Between a ball bearing and a steel side plate there is a 14 mm gap on a fixed pin, and the clamping force has to cross it. The pin is 24.9 mm there. The bearing's inner ring has a 25 bore and is 28.8 outside; its rubber seal starts right there and must not be touched. The plate's hole is 25.3. An M16 bolt in the pin's end squeezes the stack with 19 kN, and a heavy-handed mechanic may double that. Nothing turns. The place gets wet and muddy. The machine must go back together with the same parts after a bearing change. Allow for 800 a year.

The ring's narrow face sets the problem: the sleeve must use all of it and go no further. I make the sleeve 30 mm outside with a 0.6 chamfer, so its end face stops at 28.8, exactly at the ring's edge, and clears the seal. The bore is 25 with 0.3 chamfers, and slides over the pin.

The face that bears is therefore 25.6 to 28.8, or 137 mm². At 19 kN it sees 139 MPa. Doubled, that is 278 MPa, over mild steel's yield of 235, and a dented sleeve would lose the clamping. C45 takes it without yielding.

It is turned from tube and cut to 14 mm. Both ends are alike, so it can't be fitted the wrong way round. Zinc plating protects it from the wet.

The part in build123d (millimetres):

```python
"""Carrier sleeve."""

from math import radians, tan
from build123d import *

FRAME_WIDTH = 188
SIDE_PLATE = 5
FRAME_INSIDE = FRAME_WIDTH / 2 - SIDE_PLATE
CLAMP_D = 44  # the spacers and shims that the cross pins' bolts clamp across the slots
SHIM = 1
CARRIAGE_U = FRAME_INSIDE - SHIM
ROLLER_WIDTH = 104
CHEEK_U, CHEEK, SLIDE_PLAY = 66, 4, 0.2
FORK_U = CHEEK_U - SLIDE_PLAY - CHEEK
LEAD_IN = 0.5
PIN_COLLAR, RING_EDGE = 30, 0.6  # collar and sleeves bear on the whole face of the inner ring, and their chamfer clears its seal
SPACERS = {
    "Road spacer": (20, 28, CHEEK_U - ROLLER_WIDTH / 2, 0.8),
    "Idler spacer": (20, 28, FORK_U - ROLLER_WIDTH / 2, 0.8),
    "Carrier sleeve": (25, PIN_COLLAR, CHEEK_U - ROLLER_WIDTH / 2, RING_EDGE),
    "Fork sleeve": (25, PIN_COLLAR, FORK_U - ROLLER_WIDTH / 2, RING_EDGE),
    "Frame spacer": (25, CLAMP_D, CARRIAGE_U - CHEEK_U - CHEEK, LEAD_IN),
}
FLANGE_LIP = 4
SHAFT_D = 30
HUB_BORE = 35
KEYS = {SHAFT_D: (8, 7, 4), HUB_BORE: (10, 8, 5)}
SPROCKET_START_U = 95
SPACERS["Sprocket spacer"] = (SHAFT_D, 37, SPROCKET_START_U - CARRIAGE_U + FLANGE_LIP, 0.8)
THREADS = {3: (0.5, 3.4), 4: (0.7, 4.5), 5: (0.8, 5.5), 6: (1, 6.6), 8: (1.25, 9), 10: (1.5, 11), 12: (1.75, 13), 16: (2, 17)}


def outline(corners, plane=Plane.XY):
    """A face through corners (x, y) or (x, y, radius)."""
    with BuildSketch(plane) as face:
        with BuildLine():
            Polyline(*[c[:2] for c in corners], close=True)
        make_face()
        for x, y, radius in (c for c in corners if len(c) == 3):
            fillet(face.vertices().sort_by_distance((x, y, 0))[0], radius)
    return face.sketch


def stepped(start, *steps, edge=LEAD_IN, bore=False, root=0):
    """A turned contour as points (r, z), from steps (diameter, up to z). Standing corners are chamfered; a slight rise is a ramp.
    root: the radius in each shoulder, whose point is then (r, z, radius)."""
    way, points, z = -1 if bore else 1, [], start
    for k, (d, end) in enumerate(steps):
        r, corners = d / 2, []
        for n, place, inward in ((k - 1, z, edge), (k + 1, end, -edge)):
            rise = way * (d - steps[n][0]) / 2 if 0 <= n < len(steps) else r
            if rise > 0:
                corners.append([(r - way * edge, place)] * (rise > edge) + [(r, place + inward)])
            else:
                corners.append([(r, place, root) if 0 < root < -rise else (r, place)])
        points += corners[0] + corners[1][::-1]
        z = end
    return points


def half_section(outside, inside=None):
    """The face that is revolved about Z to give a turned piece."""
    inside = inside or [(0, outside[0][1]), (0, outside[-1][1])]
    return outline(outside + inside[::-1], Plane.XZ)


def drill_depth(thread, depth):
    return depth + 3 * THREADS[thread][0]


def end_tap(thread, depth, z, way):
    """Half section of a blind tapped hole on the axis, from the end at z that faces this way."""
    core, deep = (thread - THREADS[thread][0]) / 2, drill_depth(thread, depth)
    points = [(0, 0), (thread / 2, 0), (thread / 2, depth), (core, depth), (core, deep), (0, deep + core / tan(radians(59)))]
    return outline([(r, z - way * t) for r, t in points], Plane.XZ)


def keyseat(shaft, z, length, way=1):
    """The floor of a round-ended keyseat on the +Y (way 1) or -Y side of a shaft along Z."""
    width, _, sunk = KEYS[shaft]
    with BuildSketch(Plane((0, way * (shaft / 2 - sunk), z), x_dir=(0, 0, 1), z_dir=(0, way, 0))) as floor:
        SlotOverall(length, width)
    return floor.sketch


def turned(outside, inside=None, taps=(), keyseats=()):
    """taps: (thread, depth, way) in the ends; keyseats: (shaft diameter, z, length, way)."""
    with BuildPart() as piece:
        revolve(half_section(outside, inside), Axis.Z)
        for thread, depth, way in taps:
            revolve(end_tap(thread, depth, outside[-1 if way > 0 else 0][1], way), Axis.Z, mode=Mode.SUBTRACT)
        for seat in keyseats:
            extrude(keyseat(*seat), seat[0] / 2, mode=Mode.SUBTRACT)
    return piece.part


def spacer_contours(name):
    """The outer chamfer keeps a spacer off its bearing's seal."""
    bore, outside, length, edge = SPACERS[name]
    return stepped(0, (outside, length), edge=edge), stepped(0, (bore, length), edge=0.3, bore=True)


result = turned(*spacer_contours('Carrier sleeve'))
```
